In a mower's height adjuster, a hand dial must turn a sleeve through 48 degrees each way, and this part joins them and gives the clicks, one per 5 mm of height at 150 mm of lead. Heights count from the sleeve's top edge, whose ring runs from 45.9 to 48.7 mm in radius. The sleeve is cut away above three helical ramps, 120 degrees apart, on which 6 mm lugs of the load ride; something must close the track over the lugs and turn the sleeve with little play. At mid-swing the lugs' axes lie 28 mm below the edge; each cut-out reaches 52 degrees to either side of its lug at the ramp, from where its ends lean outward by 0.7 degrees toward the top, and its ramp rises counterclockwise seen from above. A leaf spring 10 mm wide presses a 45 degree nose down with up to 11 N at a radius of 55. Above, a housing guides a 20 mm spindle from 20 to 30 mm and seals it with an O-ring just over that; the dial has a flatted hole, 11.06 by 8.56, from 34.5 to 47.5 and is held by a 4.2 mm thread-forming screw. Hand torque may reach 2.5 N m; 15,000 a year.

Splitting the helical track between two parts is what makes it mouldable: the sleeve has the lower flank, this ring the upper. Three tongues hang from the ring into the sleeve's cut-outs. They leave the lugs 0.3 mm of room and fill the cut-outs to 0.3 mm, about a third of a degree, at each side, so they also turn the sleeve. Neither part needs a slide in its mould.

At 150 mm a turn, 5 mm is 12 degrees, hence 30 notches. They are 6 mm wide in a 3 mm rim of 59 mm radius. The spring reaches its 11 N only when the nose is lifted right out; on a notch's edge it holds about 4 N x 55 mm = 0.2 N m.

A bar 14 mm wide with ribs 8 mm high carries the hollow spindle, which steps from 26 mm to 20 mm in the housing and ends in a flatted tip, 11 by 8.5, for the dial. A pilot hole takes the screw. Acetal slides on the lugs and under the spring without grease.

The part in FreeCAD (millimetres):

```python
"""Toothed ring. The sleeve's top edge, from which the brief counts heights, is at z = RING_Z = 184."""

import math
import FreeCAD as App
import Part
from FreeCAD import Vector

DRAFT = 1.0
WALL = 3.0
CUT_RANGE = 20
LEAD, NOTCHES = 150, 30  # a notch for each 5 of height
DIAL_SWING = CUT_RANGE * 360 / LEAD
LUG_Z = 156
LUG_D = 6
RING_Z = 184
RING_R = 59
DIAL_Z = (215.5, 234)
NOTCH_W = 6

ORIGIN, UP = Vector(0, 0, 0), Vector(0, 0, 1)


def lean(height, draft=DRAFT):
    return abs(height) * math.tan(math.radians(draft))


def peg(d, z0, z1, draft=0.6):
    """A boss or cored hole, d across at z0, that tapers toward z1."""
    return Part.makeCone(d / 2, d / 2 - lean(z1 - z0, draft), abs(z1 - z0), Vector(0, 0, z0), Vector(0, 0, z1 - z0))


def polygon(points):
    return Part.makePolygon(points + points[:1])


def oblong(x0, x1, y0, y1, z, grow=0.0):
    """A rectangle at height z, moved outward by grow."""
    (x0, x1), (y0, y1) = sorted((x0, x1)), sorted((y0, y1))
    x0, x1, y0, y1 = x0 - grow, x1 + grow, y0 - grow, y1 + grow
    return polygon([Vector(x0, y0, z), Vector(x1, y0, z), Vector(x1, y1, z), Vector(x0, y1, z)])


def block(x0, x1, y0, y1, z0, z1, draft=DRAFT):
    """A drafted prism that has its size at z0 and tapers toward z1."""
    return Part.makeLoft([oblong(x0, x1, y0, y1, z0), oblong(x0, x1, y0, y1, z1, -lean(z1 - z0, draft))], True, True)


def rib(a, b, z0, z1, thick=2.0, draft=0.6):
    """A rib along y from a to b with its root at z0."""
    return block(-thick / 2, thick / 2, a, b, z0, z1, draft)


def turned(profile):
    """The body of revolution of a profile (radius, height)."""
    return Part.Face(polygon([Vector(r, 0, z) for r, z in profile])).revolve(ORIGIN, UP, 360)


def double_d(d, flats, z0, z1, draft):
    return peg(d, z0, z1, draft).common(block(-flats / 2, flats / 2, -d, d, z0, z1, draft))


LUG_ANGLES = (30, 150, 270)


def above_helix(angle, lift, margin=0.0):
    """What lies over the lugs' helical track, raised by lift, between the stops of the lug at that angle."""
    half, sections = DIAL_SWING + 4 - margin, []
    for k in range(-6, 7):
        turn = half * k / 6
        z = LUG_Z + lift + LEAD * turn / 360
        rotation = App.Rotation(UP, angle + turn)
        corners = ((43, z), (52, z), (52, RING_Z + 1), (43, RING_Z + 1))
        sections.append(polygon([rotation.multVec(Vector(r, lean(h - z, 0.7) * k / 6, h)) for r, h in corners]))
    return Part.makeLoft(sections, True, False, False, 8)


TRACK = LUG_D / 2 * math.hypot(1, LEAD / (2 * math.pi * 45.5))
SEAM = 84  # in a notch, and in a gap of the skirt

top, shoulder, tip = RING_Z + WALL, RING_Z + 19, DIAL_Z[1] - 2.5
skirt = turned([(45.8, RING_Z), (48.8, RING_Z), (48.3, 134), (46.3, 134)]).rotated(ORIGIN, UP, SEAM)
ring = turned([(45.8, RING_Z), (RING_R, RING_Z), (RING_R, top), (45.8, top)]).rotated(ORIGIN, UP, SEAM)

bodies = [skirt.common(above_helix(a, TRACK + 0.3, 0.25)) for a in LUG_ANGLES]
bodies.append(block(-7, 7, -47, 47, RING_Z, top))
bodies.append(turned([(0, RING_Z), (13.2, RING_Z), (13, shoulder), (10, shoulder), (9.86, DIAL_Z[0] + 2), (9.4, DIAL_Z[0] + 3), (0, DIAL_Z[0] + 3)]))
bodies += [rib(s * 12, s * 48, top, top + 8, 2.4) for s in (1, -1)]
bodies.append(double_d(11, 8.5, DIAL_Z[0] + 3, tip, 0.6))
part = ring.multiFuse(bodies).removeSplitter()

core = turned([(0, RING_Z), (10, RING_Z), (9.8, shoulder - 3), (7.2, shoulder - 3), (7, DIAL_Z[0]), (0, DIAL_Z[0])])
part = part.cut(core).cut(peg(3.3, tip, DIAL_Z[0] + 2))

notch = Part.makeBox(RING_R + 1 - 49.5, NOTCH_W, WALL + 1.1, Vector(49.5, -NOTCH_W / 2, RING_Z - 0.1))
part = part.cut([notch.rotated(ORIGIN, UP, k * 360 / NOTCHES) for k in range(NOTCHES)])

result = part.removeSplitter()
Part.show(result)
```
